We need a nut that holds the inner ring of a crossed-roller bearing on the output flange of a robot joint. Measure from the ring's rear face. The flange carries an M50 x 0.75 external thread, full for 2.5 mm behind that face. The inner ring may be touched out to 54 mm diameter; beyond that, rollers and outer ring move past the nut. A fixed bore of 62 mm surrounds it, and the planets' thrust washers stand 3 mm behind the face, out to 52.8 mm diameter. The planet gears sweep across at 3.6 mm.

A landing pulls the flange out with 6.4 kN and tilts it with 73 N m, all through this thread. The nut is tightened from the rear before the flange enters its housing, and must not loosen in service. It runs in grease. Quantity: 1,000 a year.

The washers leave 3 mm of depth. A nut that filled it would have no clearance to the washers, and 0.1 mm too much thickness would tip them. The nut is therefore 2.8 ± 0.1 mm thick, which leaves at least 0.1 mm to the washers and still covers the 2.5 mm of full thread. It passes 0.8 mm clear of the planet gears. At 61 mm outside it clears the fixed bore by 0.5 mm all round.

Pull and tilt together load the thread with 41 + 37 = 78 N per mm of circumference. Over 2.5 mm of thread, half of it carrying shear, that is 62 MPa. 42CrMo4 bears this easily. The nut is turned, threaded and parted off from tube, then blackened.

The front face bears only out to 54 mm; from there it steps back 0.25 mm, so it cannot rub on the outer ring. A hexagon in that bore would leave 1.4 mm of wall at its flats, so six notches, 4 mm wide and 1.2 mm deep, take a castle socket from behind. Threadlocker secures the nut, as there is no depth for a tab washer.

The model, in CadQuery:

```python
"""Lock nut, drawn about Z. The inner ring's rear face, from which the brief measures, is at z = 10 (BEARING_END); +Z points to the rear."""

import cadquery as cq

BEARING_R = (25, 33)
BEARING_Z = 2
BEARING_W = 8
BEARING_END = BEARING_Z + BEARING_W
FLANGE_BACK = 13
NUT_R, NUT_FACE_R, NUT_RELIEF = 30.5, 27, 0.25  # M50 x 0.75
NUT_END = FLANGE_BACK - 0.2  # clear of the thrust washers, which lie on the flange's back
NUT_NOTCHES, NUT_NOTCH_W, NUT_NOTCH_IN, NUT_NOTCH_DEPTH = 6, 4, 1.2, 1.2

NUT_SECTION = [
    (BEARING_R[0], BEARING_END),
    (NUT_FACE_R, BEARING_END),
    (NUT_FACE_R + 2 * NUT_RELIEF, BEARING_END + NUT_RELIEF),
    (NUT_R - 0.15, BEARING_END + NUT_RELIEF),
    (NUT_R, BEARING_END + NUT_RELIEF + 0.15),
    (NUT_R, NUT_END - 0.2),
    (NUT_R - 0.2, NUT_END),
    (BEARING_R[0], NUT_END),
]

nut = cq.Workplane("XZ").polyline(NUT_SECTION).close().revolve(360, (0, 0), (0, 1))

# Notches for a castle socket
notches = (
    cq.Workplane("XY", origin=(0, 0, NUT_END))
    .polarArray(NUT_R - NUT_NOTCH_IN + 4, 0, 360, NUT_NOTCHES)
    .rect(8, NUT_NOTCH_W)
    .extrude(-NUT_NOTCH_DEPTH)
    .edges("|Z")
    .fillet(1.1)
)

result = nut.cut(notches)
```
